Somebody will pour reagent into the drying station of our slide stainer by mistake. This part lets it out under the machine before it reaches the heater.

Heights are from the inner floor of the heating chamber, which is 1.5 mm sheet in 304.

- The heater's mouth starts 49.5 mm up. With 45 mm standing in the chamber, at least 0.07 litres a second must run off.
- The steel base plate lies from 7.5 to 11.5 mm below the datum and has a 20 mm hole on the drain's axis. Nothing may drip onto the plate.
- The bench is 76.5 mm below. The plinth's tubes frame the space under the plate and reach down to 46.5 mm below the datum; the nearest runs past on the left, 17.5 mm from the drain's axis. A soft hose must push on under the plate with at least 15 mm of grip, and still have room to turn away.

Expect xylene, alcohols and air at up to 100 °C. We build 200 machines a year.

A plain tube does this job: 304, like the floor that it is welded into, 14 mm outside with a 1 mm wall. It is sawn to 31.5 mm, with no other machining.

The 12 mm bore has an area of 113 mm². With 45 mm standing above the floor and the tube's own 31.5 mm below it, the head is 76.5 mm and the ideal speed 1.2 m/s. With a discharge factor of 0.65 that gives 0.09 litres a second.

The top end is flush with the chamber's floor, so no rim holds liquid back. The tube passes the base plate's hole with 3 mm of air all round and ends 20 mm below the plate. Drips therefore fall clear, and the hose gets its grip. Another 45 mm remain above the bench for the hose to bend. It must turn away from the plinth's nearest tube, which leaves 10.5 mm beside the drain, and it runs out through the 30 mm under the plinth.

The part in CadQuery (millimetres):

```python
"""Oven drain.

z runs up from the tube's lower end, 31.5 mm below the chamber's floor. The heights among the constants are from the bench.
"""

import cadquery as cq

SKIN = 1.5
FOOT_H = 30
TUBE_H = 35
BASE_Z = FOOT_H + TUBE_H
BASE_T = 4
FLOOR = BASE_Z + BASE_T
BEARER = (20, 6)
TANK_Z = FLOOR + BEARER[1] + SKIN
OVEN_DRAIN_D = 14
OVEN_DRAIN_END = 45
PIPE_WALL = 1
d = OVEN_DRAIN_D
wall = PIPE_WALL
length = TANK_Z - OVEN_DRAIN_END

result = (
    cq.Workplane("XY")
    .circle(d / 2)
    .circle(d / 2 - wall)
    .extrude(length)
)
```
